Eighty a year of a small ring for the pivots of a lift arm. It fills the space between a bearing and the fork that turns about it, so that the joint can be clamped up solid.

Distances are from the pivot's middle plane. The bearing is a sealed 22205 (25 x 52 x 23 mm) with its outer face at 38 mm. It sits in a fixed tube bored 52 mm, which ends at 43 mm. The fork's inner face is at 45.5 mm. A 25 mm pin passes through and turns with the fork, the ring and the bearing's inner race; the outer race stands still.

Clamping force is about 6 kN. At assembly the fork is pushed on from the side before the pin is in, and the ring must not drop out of line. Indoors, with dust.

The ring must press on the inner race only, yet stay centred while there is no pin to hold it. So it has two diameters, turned from C45 in two set-ups and zinc-plated.

It is 7.5 mm long, the distance from bearing to fork. Towards the bearing a 30 mm collar stands 1.5 mm proud, which keeps the rest off the outer race and seal. It is no wider because the inner race of a sealed 22205 is only about 30 mm across at its face: a 33 mm collar, 32 mm across inside its chamfer, would overhang the standing seal by about 1 mm all round and could rub it. The collar bears on the race from 27 mm, where the race's own chamfer ends, to 29 mm: 88 mm², or about 68 MPa under 6 kN, which C45 carries easily.

Behind the collar the ring grows to 51.5 mm and lies in the mouth of the tube with 0.25 mm of play all round. That keeps it in line until the pin arrives, and leaves only a narrow gap for dust. The 25.2 mm bore lets the pin slide through.

The last 2 mm taper to 47.5 mm, so the fork rides on without catching an edge.

The model, in CadQuery:

```python
"""Pivot spacer. z = 0 is the collar's face against the bearing, 38 mm from the pivot's middle plane; z runs outwards to the fork."""

import cadquery as cq

lead_in = 0.5
shim_t = 0.5
bearing_22205 = (25, 52, 23)
pivot_span = 30
pivot_collar = 30  # no wider than the bearing's inner race at its face, to clear the seal
link = 90
fork_half = link / 2 + shim_t

pivot_spacer_l, pivot_bore = fork_half - pivot_span / 2 - bearing_22205[2], bearing_22205[0] + 0.2
collar_r, outer_r, bore_r = pivot_collar / 2, (bearing_22205[1] - 0.5) / 2, pivot_bore / 2

# half section (r, z), with a lead-in on every edge
pivot_spacer_section = [
    (bore_r + lead_in, 0),
    (collar_r - lead_in, 0),
    (collar_r, lead_in),
    (collar_r, 1.5),
    (outer_r - lead_in, 1.5),
    (outer_r, 1.5 + lead_in),
    (outer_r, pivot_spacer_l - 2),
    (outer_r - 2, pivot_spacer_l),
    (bore_r + lead_in, pivot_spacer_l),
    (bore_r, pivot_spacer_l - lead_in),
    (bore_r, lead_in),
]

result = cq.Workplane("XZ").polyline(pivot_spacer_section).close().revolve(360, (0, 0), (0, 1))
```
